Where each of the four M12 header bolts of a 12 tonne press crosses a post, this part surrounds it, so that the header clamps to a known width however wide the post was rolled. The post is a channel 100 ± 2 mm across its two 7.6 mm flanges; the bolt runs square through both, 22 mm from the channel's back, of which web and root radius take up the first 11.5 mm. A header beam stands outside each flange, the pair 103.5 mm apart until the bolt is tightened to 50 N·m, and at the overload setting 31.5 kN passes from each bolt into the post, half at each flange. That makes 16,000 a year, for presses that stand in damp garages.

The beams must seat on this part and never on the flanges. I saw it 102.5 mm long from tube: on the widest post, 102 mm, it still stands 0.25 mm proud at each side, and it is 1 mm short of the beams' spacing, so the header slips over the coated ends before the bolts draw it shut.

The outside is 20 mm. Its edge then lies 12 mm from the channel's back, just clear of the root radius, and each flange is pressed with 15,750 N / (20 × 7.6 mm) = 104 MPa. A bare 12 mm bolt would press it with 173.

The bore is 13 mm for the M12 bolt, which leaves a 3.5 mm wall. At 50 N·m the bolt clamps with about 50 / (0.2 × 0.012) = 21 kN, or 115 MPa over the tube's 181 mm². Mild steel S235 carries that, and it welds easily into both flanges. It is powder coated with the post.

CAD program (FreeCAD, mm):

```python
"""Header sleeve."""

import FreeCAD as App
import Part
from FreeCAD import Vector

POST_D = 100
M12_HOLE = 13
SLEEVE_D = 20
SLEEVE_L = POST_D + 2.5  # proud of a channel that is rolled 2 oversize, so the header seats on the sleeves


def rod(d, z0, z1):
    return Part.makeCylinder(d / 2, z1 - z0, Vector(0, 0, z0))


bore = M12_HOLE
d = SLEEVE_D
length = SLEEVE_L

piece = rod(d, 0, length).cut(rod(bore, 0, length))

result = piece
Part.show(result)
```
